Users change the CR2032 cell (20 × 3.2 mm) of a splash-proof gauge by hand, without tools. Design the drawer; 50,000 a year.

Datum: the round case's centre, y outward, z = 0 on the circuit board. The slot is 22.3 mm wide, from z = 0 to 4.4, between guides 1.2 mm thick whose inner ends are at y = 20.7. Outside it is a recess with a curved floor of 27.4 mm radius, z = −2.5 to 6, reaching 49° each side; the case's radius is 29 mm. A foam gasket on that floor, 0.8 mm thick and within x = ±14.6, must be squeezed to 0.5 mm and pushes back with about 4 N. The cell's centre belongs at y = 12.5, its underside at z = 1. A 4 mm wide leaf, soldered at y = 20, presses it from below; a 6 mm one from above.

Spring catches decide the material. Each arm is 0.9 mm thick and bends 0.5 mm at a barb 5.2 mm from its root: 1.5 × 0.9 × 0.5 / 5.2² = 2.5% strain. Acetal takes that at each cell change; ABS would be at its yield. The barbs' sloping backs press on the guides' ends and hold the front against the gasket.

The tray is 22.2 mm wide and 4 mm high, with a 20.2 mm pocket over a 0.8 mm floor. An 8 mm gap, open at the inner end, lets it slide over the lower leaf. Straight flanks, 9.2 mm long, guide it.

The front is 35 mm wide and follows the case. Its back is relieved by 0.5 mm over the gasket, and the solid places beside the relief stop on the recess's floor, so they set the squeeze. At both ends the back is cut away by 0.7 mm, and the recess leaves over 3 mm beyond, so a fingernail can hook in.

It is injection moulded, parted at the tray's underside, with draft both ways.

The part in CadQuery (millimetres):

```python
"""Drawer. Here z = 0 lies 16 mm below the brief's datum on the circuit board."""

from math import radians, tan
import cadquery as cq

CASE_R = 29
FINE_DRAFT = 0.6
RECESS_R = 27.4
RECESS_Z0 = 13.5
RECESS_Z1 = 22
DRAWER_FRONT_W = 35
NICK_X, NICK_R = 16.2, 28.1  # a fingernail hooks under each end of the front
CELL_D, CELL_T, CELL_Y, CELL_Z = 20, 3.2, 12.5, 17  # IEC 60086 CR2032
TRAY_W, TRAY_T, TRAY_SLOT, NECK_T, FLANK_L = 22.2, 0.8, 8, 1.5, 9.2
ARM_T = 0.9
ARM_TIP_Y = 19.1
BARB, BARB_ANGLE, BARB_Y = 0.55, 60, 20.95  # shut, the barbs' backs still press on the guides, and hold the drawer on its gasket
LID_SEAL_ROOM = 0.5
LID_RELIEF_W = 29.5
TRAY_Z0, TRAY_Z1 = CELL_Z - TRAY_T, CELL_Z + CELL_T


def lean(height, angle):
    return height * tan(radians(angle))


def drafted(sketch, height):
    return cq.Workplane("XY").placeSketch(sketch).extrude(height, taper=FINE_DRAFT)


x, inner, neck = TRAY_W / 2, TRAY_SLOT / 2, TRAY_SLOT / 2 + NECK_T
flank, reach, crest = FLANK_L / 2, FLANK_L / 2 + x - neck, BARB_Y - lean(BARB, 90 - BARB_ANGLE)
prong = [(inner, CASE_R), (inner, CELL_Y - reach), (neck, CELL_Y - reach), (x, CELL_Y - flank), (x, CELL_Y + flank), (neck, CELL_Y + reach), (neck, CASE_R)]
arm = [(x - ARM_T, CASE_R), (x - ARM_T, ARM_TIP_Y), (x - 0.1, ARM_TIP_Y), (x + BARB, crest - 0.3), (x + BARB, crest), (x, BARB_Y), (x, CASE_R)]

# room for the gasket, between the two ends that stop the drawer
relief = cq.Sketch().circle(RECESS_R + LID_SEAL_ROOM).rect(LID_RELIEF_W, 2 * CASE_R, mode="i")
nicks = cq.Sketch().circle(NICK_R).rect(2 * NICK_X, 2 * CASE_R, mode="s")
section = (
    cq.Sketch()
    .circle(CASE_R - 0.05)
    .circle(RECESS_R, mode="s")
    .push([(0, CASE_R)])
    .rect(DRAWER_FRONT_W, 2 * CASE_R, mode="i")
    .reset()
    .face(relief, mode="s")
    .face(nicks, mode="s")
)

# drafted both ways from the tray's underside
front = (
    drafted(section, RECESS_Z1 - 0.1 - TRAY_Z0)
    .union(drafted(section, TRAY_Z0 - RECESS_Z0 - 0.1).mirror("XY"))
    .translate((0, 0, TRAY_Z0))
)

# A rib behind the front, the tray with straight flanks, forked for the contacts, and two arms with barbs
fork = (
    cq.Sketch()
    .push([(0, CASE_R / 2)])
    .rect(TRAY_W - 2 * ARM_T - 1.6, CASE_R)
    .reset()
    .circle(RECESS_R - 0.4, mode="s")
)
for outline in (prong, arm):
    mirrored = [(-px, py) for px, py in reversed(outline)]
    fork = fork.polygon([*outline, outline[0]]).polygon([*mirrored, mirrored[0]])
fork = fork.clean().circle(CASE_R - 0.4, mode="i")

tray = drafted(fork, TRAY_Z1 - TRAY_Z0).translate((0, 0, TRAY_Z0))
cell = (
    cq.Workplane("XY", origin=(0, CELL_Y, CELL_Z))
    .circle(CELL_D / 2 + 0.1)
    .extrude(CELL_T, taper=-FINE_DRAFT)
)
drawer = tray.cut(cell).union(front)

result = drawer
```
